A backing is wanted for the safety bumpers at the corners of a 13 t cart. Measure from the bumper's middle, with plus toward the nearer corner post.

The bumper is a steel rail 260 long and 35 high with a rubber nose. It is held by two M8 bolts from behind, 200 apart, into threads 12 deep. Its signal lead, with a small M8 connector, leaves at the middle. Below, the frame's end rail has its top edge 45 down. The corner post's face is at +185. A 20 mm stay, set on edge behind and centred at +50, takes the push up into the frame. A hit at creep speed gives about 4 kN on the bumper. Both left and right corners must be served; 240 a year.

I use one flat plate of 330 x 75 x 16, laser cut in S235. It starts on the end rail and runs up to 30 above the bumper's middle, so the 35 mm bumper rail is backed over its full height. Lengthwise it reaches from the corner post to 15 past the bumper's far end. Two of its edges can therefore be welded to the frame.

The stay isn't behind the bumper's middle, so the plate bends. From a load at the middle to the stay's near face is 40: 4,000 x 40 / (75 x 16² / 6) = 50 MPa, leaving out the help of the weld along the end rail. S235 bears that.

A hit on the bumper's far end sets the thickness. The lever is then 130 + 40 = 170. In a plate 10 thick, like the end rail, the stress would be 4,000 x 170 / (75 x 10² / 6) = 544 MPa; even with the end rail's 40 x 10 counted in it would be 355, and S235 yields at 235. At 16 thick it is 4,000 x 170 / (75 x 16² / 6) = 213 MPa without the rail's help. The plate is flush with the end rail in front and stands 6 proud of it at the rear, so I ask the stay's designer to cut the stay 6 shorter. The bolts are M8 x 25, which go 25 - 16 = 9 into the bumper's threads.

The bolt holes are 10 for M8, which allows for a welded frame, and a 16 hole lets the lead and its connector through. All holes are plain, so the same plate turned over fits the opposite corner.

The part in CadQuery (millimetres):

```python
"""Bumper plate."""

import cadquery as cq

WIDTH = 2000
BAND_FLANGE = 70
INNER_Y = WIDTH / 2 - BAND_FLANGE
SKIRT_Z = 130
RAIL_W = 40
RAIL_T = 10
BUMPER_Y = 745
BUMPER_Z = 215
BUMPER_BOLTS, BUMPER_PLATE, LEAD_HOLE = 200, (330, 75), 16
BUMPER_PLATE_T = 16  # at the rail's 10, a hit on the bumper's far end would bend it for good


def pair(apart, x=0, y=0):
    return [(x - apart / 2, y), (x + apart / 2, y)]


def make_bumper_plate():
    """About the middle of the bumper; it stands on the end rail and meets the corner post."""
    length, height = BUMPER_PLATE
    return (
        cq.Workplane("XY")
        .box(length, height, BUMPER_PLATE_T, centered=False)
        .translate((INNER_Y - BUMPER_Y - length, SKIRT_Z + RAIL_W - BUMPER_Z, 0))
        .faces(">Z")
        .workplane(origin=(0, 0, 0))
        .hole(LEAD_HOLE)
        .pushPoints(pair(BUMPER_BOLTS))
        .hole(RAIL_T)
    )


result = make_bumper_plate()
```
